- Hood over the forearm's roll motor and belt on a welding robot's elbow; keeps out spatter and takes knocks.
- Datum: elbow axis and arm mid-plane; x back, y toward the upper arm, z up.
- Mates with a front wall at x −130 (M5 at y ±32, z 259), whose −y edge runs in from y −76 at z 150 to y −66 at z 185, and a deck at z 72 (M5 at x 26, y 30).
- Must enclose a 60 mm square motor, x −122 to 1, centred on y −35, z 118, and a guard plate on the wall, y ±58, up to z 245.
- Conduits of 28 and 18 mm enter from +y at x −102, z 110 and 145.
- A cable clamp stands in the back: x ±12, y −12 to 16, z 156 to 212.
- Room: bracket foot from x 38; the elbow's bearing ring and stop boss from y 68, up to z 79; upper arm from y 84; a mast above z 293.
- 400 a year.

The hood is deep, rounded and open on two sides. In sheet it would need many bends and welded corners, so at 400 a year I sand cast it in A356 with 4 mm walls.

The pattern splits at y −10. Both ears and the foot are flanges, 5 mm thick under the screw heads, that run out from that plane, so the pattern draws. One core forms the inside, and its prints leave through the open front and bottom, the conduit opening in the side and the cable opening in the back. The back opening runs from z 152 to 214 and clears the clamp.

Only the front, the underside and the screw seats are machined. The ears have 5.5 mm holes and set the position. The foot's hole is 6.6 mm, to take up error between the two faces. That leaves the M5 screw's 8.5 mm head a rim of only 0.95 mm to bear on, and the hole's 0.8 mm of play can almost use this up on one side. So I put a 10 mm washer under the head; the 12 mm seat leaves it 1 mm all round, enough for that play. The foot ends at x 36, 2 mm short of the bracket.

CAD program (build123d, mm):

```python
"""Elbow cover."""

import functools
import math
from collections import namedtuple
from build123d import *

FLOOR = Location()
STOCK, DRAFT, LEAD_IN = 3, 1.5, 0.5             # machining stock, casting draft, chamfer on seats
RIDGE = 4.5                                     # stock at the parting, on a machined face that leans in from there
POINT = math.tan(math.radians(20)) / 2          # height of a 140 degree drill point, in diameters
JIG_POINT = math.tan(math.radians(31)) / 2      # and of the drill press's 118 degree point
PITCH = {3: 0.5, 4: 0.7, 5: 0.8, 6: 1, 8: 1.25, 10: 1.5, 12: 1.75, 16: 2}
CLEAR = {3: 3.4, 4: 4.5, 5: 5.5, 6: 6.6, 8: 9, 10: 11, 12: 13.5, 16: 18}
ELBOW_DECK = 72
ELBOW_WALL_X = -130


def grid_of(du, dv, at=(0, 0)):
    """Two or four places, du by dv apart."""
    return sorted({(at[0] + i * du / 2, at[1] + j * dv / 2) for i in (-1, 1) for j in (-1, 1)})


def closed(arcs):
    """A face from arcs (start, middle, end) and single points, joined by straight lines."""
    edges = []
    for arc, following in zip(arcs, arcs[1:] + arcs[:1]):
        if len(arc) == 3:
            edges.append(Edge.make_three_point_arc(*arc))
        if (arc[-1] - following[0]).length > 1e-6:
            edges.append(Edge.make_line(arc[-1], following[0]))
    face = Face(Wire(edges))
    return face if face.normal_at().Z > 0 else closed([arc[::-1] for arc in arcs[::-1]])


def contour(corners, grow=0):
    """An outline through corners (u, v) or (u, v, radius). Listed anticlockwise, it can grow outward."""
    points, arcs = [Vector(c[0], c[1]) for c in corners], []
    for k, corner in enumerate(corners):
        a, b = (points[k] - points[k - 1]).normalized(), (points[(k + 1) % len(points)] - points[k]).normalized()
        turn = math.atan2(a.cross(b).Z, a.dot(b))
        p = points[k] + Vector((a + b).Y, -(a + b).X) * (grow / (1 + a.dot(b)))
        if len(corner) < 3:
            arcs.append((p,))
            continue
        r = max(corner[2] + math.copysign(1, turn) * grow, min(corner[2], 3))
        run = r * math.tan(abs(turn) / 2)
        arcs.append((p - a * run, p + (b - a).normalized() * (math.hypot(r, run) - r), p + b * run))
    return closed(arcs)


def rect(u0, u1, v0, v1, r=0):
    return contour([(u, v, r) if r else (u, v) for u, v in ((u0, v0), (u1, v0), (u1, v1), (u0, v1))])


def disc(d, at=(0, 0)):
    return Face(Wire.make_circle(d / 2, Plane((*at, 0))))


ACROSS = {"X": Plane.YZ, "Y": Plane.XZ, "Z": Plane.XY}


def point(axis, level, at=(0, 0)):
    return Vector({"X": (level, *at), "Y": (at[0], level, at[1]), "Z": (*at, level)}[axis])


def prism(sketch, axis, start, end, draft=0, edge=0):
    """The sketch extruded from start to end, leaning in by draft, its far edge rounded."""
    rise = Vector(0, 0, abs(end - start))
    solid = Solid.extrude_taper(sketch, rise, draft) if draft else Solid.extrude(sketch, rise)
    if edge:
        solid = solid.fillet(edge, solid.faces().sort_by(Axis.Z)[-1].edges())
    if point(axis, end - start).dot(ACROSS[axis].z_dir) < 0:
        solid = solid.mirror(Plane.XY)
    return Pos(point(axis, start)) * ACROSS[axis].location * solid


def pad(sketch, axis, start, end, draft=0, edge=0, on=FLOOR):
    add(on * prism(sketch, axis, start, end, draft, edge))


def hollow(sketch, axis, start, end, draft=0, edge=0, on=FLOOR):
    add(on * prism(sketch, axis, start, end, draft, edge), mode=Mode.SUBTRACT)


def parted(sketch, axis, low, parting, high, edge):
    """A cast body that is widest at the parting and leans in toward both rounded ends."""
    return prism(sketch, axis, parting, low, DRAFT, edge).fuse(prism(sketch, axis, parting, high, DRAFT, edge))


def lean_in(sketch, axis, parting=0, reach=120):
    """Gives draft to the flat faces that stand on this outline, each way from the parting."""
    add(parted(sketch, axis, parting - reach, parting, parting + reach, 0), mode=Mode.INTERSECT)


def blend(part, radius):
    """Fillets the corner where the last feature meets the rest."""
    fillet(part.edges(Select.NEW), radius)


def spin(profile, axis="Z", at=(0, 0), mode=Mode.ADD):
    """Revolves corners (diameter, level) or (diameter, level, radius)."""
    along, out = point(axis, 1), ACROSS[axis].x_dir
    section = Plane(point(axis, 0, at), out, out.cross(along)) * contour([(c[0] / 2, *c[1:]) for c in profile])
    revolve(section, Axis(point(axis, 0, at), along), mode=mode)


Cut = namedtuple("Cut", "kind axis top end size places on", defaults=([(0, 0)], FLOOR))


def drilled_to(cut):
    return cut.end + math.copysign(3 * PITCH[cut.size], cut.end - cut.top) if cut.kind == "tap" else cut.end


def core_size(d):
    return round(d - PITCH[d] + 0.01, 1)


def ream_drill(d):
    return round(d - (0.5 if d > 13 else 0.2), 1)


def removed(cut):
    """What one machined feature takes away at each of its places."""
    if isinstance(cut.size, Face):
        shape = prism(cut.size, cut.axis, cut.top, cut.end)
    elif cut.kind == "back face":
        shape = prism(disc(2 * cut.size).make_holes([disc(cut.size).outer_wire()]), cut.axis, cut.top, cut.end)
    else:
        inward, d = math.copysign(1, cut.end - cut.top), cut.size
        profile = [(d, cut.top), (d, cut.end), (0, cut.end)]
        if cut.kind in ("bore", "lead-in"):
            profile[:1] = [(d + 2 * LEAD_IN, cut.top), (d, cut.top + inward * LEAD_IN)]
        if cut.kind == "tap":
            profile[2:] = [(core_size(d), cut.end), (core_size(d), drilled_to(cut)), (0, drilled_to(cut))]
        if cut.kind == "ream" and d > 13:      # under smaller reamers the drill's point is left off
            profile[2:] = [(ream_drill(d), cut.end), *cone(ream_drill(d), 0, cut.end + inward, inward)]
        if cut.kind in ("drill", "tap", "mark"):
            profile[-1] = (0, drilled_to(cut) + inward * profile[-2][0] * (JIG_POINT if cut.kind == "mark" else POINT))
        with BuildPart(mode=Mode.PRIVATE) as hole:
            spin([(0, cut.top), *profile], cut.axis)
        shape = hole.solid()
    return [cut.on * Pos(point(cut.axis, 0, at)) * shape for at in cut.places]


def machine(cuts):
    if cuts:
        add([shape for cut in cuts.values() for shape in removed(cut)], mode=Mode.SUBTRACT)


COVER_EARS = grid_of(64, 0, (0, 259))
COVER_FOOT = (26, 30)
HOOD_OUTLINE = [(ELBOW_WALL_X - 30, 40), (14, 40), (14, 156, 40), (-66, 252, 40), (ELBOW_WALL_X - 30, 252)]
BULGE_OUTLINE = [(-112, 84, 14), (-6, 84, 14), (-6, 150, 40), (-70, 226, 30), (-112, 226, 14)]
HOOD_NEAR, HOOD_PARTING, HOOD_FAR, HOOD_WALL, HOOD_FLANGE, BULGE_Y = -77, -10, 66, 4, 5, -94
HOOD_CUTS = {
    "front": Cut("face", "X", ELBOW_WALL_X - RIDGE, ELBOW_WALL_X, rect(-85, 75, 60, 275)),
    "underside": Cut("face", "Z", ELBOW_DECK - RIDGE, ELBOW_DECK, rect(-140, 45, -85, 75)),
    "ear seats": Cut("recess", "X", ELBOW_WALL_X + HOOD_FLANGE + RIDGE, ELBOW_WALL_X + HOOD_FLANGE, 11, COVER_EARS),
    "ears": Cut("drill", "X", ELBOW_WALL_X, ELBOW_WALL_X + HOOD_FLANGE + RIDGE, CLEAR[5], COVER_EARS),
    "foot seat": Cut("recess", "Z", ELBOW_DECK + HOOD_FLANGE + RIDGE, ELBOW_DECK + HOOD_FLANGE, 12, [COVER_FOOT]),      # for a 10 mm washer under the screw's head
    "foot": Cut("drill", "Z", ELBOW_DECK, ELBOW_DECK + HOOD_FLANGE + RIDGE, CLEAR[6], [COVER_FOOT]),
}


def hood_room():
    """The inside, which runs on as prints through the open front and bottom, the conduits' way at the side and the welding leads' at the back."""
    with BuildPart() as room:
        add(parted(contour(HOOD_OUTLINE, -HOOD_WALL), "Y", HOOD_NEAR + HOOD_WALL, HOOD_PARTING, HOOD_FAR - HOOD_WALL, 12))
        pad(contour(BULGE_OUTLINE, -HOOD_WALL), "Y", HOOD_NEAR + 8, BULGE_Y + HOOD_WALL, 5, 4)
        hollow(rect(ELBOW_WALL_X - 40, ELBOW_WALL_X + HOOD_WALL + 1, 160, 260), "Y", HOOD_NEAR, -63, DRAFT)      # leaves a lip where the front wall is narrower
        pad(rect(ELBOW_WALL_X - 18, -83, 87, 165, 14), "Y", HOOD_FAR - 14, HOOD_FAR + 10, 3)
        add(parted(rect(-60, 40, 152, 214, 14), "Y", -35, HOOD_PARTING, 26, 10))
    return room.part


@functools.cache
def cast_elbow_cover():
    """Its ears and its foot are flanges that run out from the parting, so that the pattern draws"""
    (near, ear_z), (far, _), back = *COVER_EARS, HOOD_FLANGE + STOCK
    with BuildPart() as cover:
        add(parted(contour(HOOD_OUTLINE), "Y", HOOD_NEAR, HOOD_PARTING, HOOD_FAR, 16))
        pad(contour(BULGE_OUTLINE), "Y", HOOD_NEAR + 2, BULGE_Y, 5, 8)
        blend(cover, 3)
        add(parted(rect(ELBOW_WALL_X - 20, ELBOW_WALL_X + back, ear_z - 20, ear_z + 10, 4), "Y", near - 9, HOOD_PARTING, far + 9, 2))
        add(parted(rect(0, COVER_FOOT[0] + 10, ELBOW_DECK - 20, ELBOW_DECK + back, 4), "Y", HOOD_PARTING - 8, HOOD_PARTING, COVER_FOOT[1] + 10, 2))
        lean_in(rect(ELBOW_WALL_X - RIDGE, 60, ELBOW_DECK - RIDGE, 300), "Y", HOOD_PARTING)
        add(hood_room(), mode=Mode.SUBTRACT)
    return cover.part


def cone(wide, narrow, level, way):
    """The step that a drill's point leaves, running on along way."""
    return [(wide, level), (narrow, level + way * (wide - narrow) * POINT)]


with BuildPart() as cover:
    add(cast_elbow_cover())
    machine(HOOD_CUTS)

result = cover.part
```
